A patient leans with the forearm on a long upholstered pad. We need the stiff base inside it. Datum: the pad's centre on its underside, in mm.

The finished pad is 100 wide and 601 long, and its leather, 1 thick, wraps round your part's edges. Foam is glued on top. Underneath is an aluminium beam 60 wide with a 3 mm top wall and outer corners rounded to 4 mm. Three tapping screws, 4.2 x 13, come up through that wall on the middle line, at -224.5, 0.5 and 225.5 along the pad. They must not reach the foam, and they must hold when the pad is pulled up by its edge.

The load is 500 N down, perhaps on one edge. The room is dry and heated, and nobody sees the part. Two to a machine, 200 a year.

The base has to hold screws from below, take glue on top and stay hidden. Plywood does all three cheaply, and unlike solid wood it does not split along a row of screws.

The screws set the thickness. Of their 13 mm, 3 pass through the beam's wall and 10 remain. In a 10 mm board the tips would end level with its top, with nothing to spare: a screw may be 0.8 mm too long and the plywood 0.5 mm too thin, and then the tip stands 1.3 mm in the foam. So the board is 12 mm thick. The screws still have their full grip, and in that worst case the tips end 11.5 - 10.8 = 0.7 mm below its top. The foam's designer is asked to make the foam 2 mm thinner, which keeps the pad's height.

The board is also stiff enough. Between its rounded corners the beam is flat for 52 mm, and the board overhangs that flat by 23 mm at each side. With 500 N on 200 mm of edge, the bending stress is 11,500 / 4,800 = 2.4 MPa. The screws hold the board down only on its middle line, 26 mm inside the edge of the flat, so it bends over that span too. With a modulus of 3,000 MPa across the grain, the edge sags by 500 x 23² x (23 + 26) / (3 x 3,000 x 28,800) = 0.05 mm.

The outline is 98 x 599 mm, the finished size less the leather on each side, with 5 mm corner radii so that the leather turns without a sharp point. Three 3 mm pilot holes go right through. The edges stay as cut, because the cover hides them.

CAD program (CadQuery, mm):

```python
"""Pad board."""

import cadquery as cq

CUSHION, CUSHION_Y, CUSHION_SCREWS = (100, 52, 12), (-516, 85), (-440, -215, 10)  # width, height, board: 2 more than the screws reach into it
COVER_T = 1

CUSHION_L = CUSHION_Y[1] - CUSHION_Y[0]

board = (
    cq.Workplane("XY")
    .box(CUSHION[0] - 2 * COVER_T, CUSHION_L - 2 * COVER_T, CUSHION[2], centered=(True, True, False))
    .edges("|Z")
    .fillet(5)
    .faces(">Z")
    .workplane(origin=(0, 0, 0))
    .pushPoints([(0, y - sum(CUSHION_Y) / 2) for y in CUSHION_SCREWS])
    .hole(3)
)

result = board
```
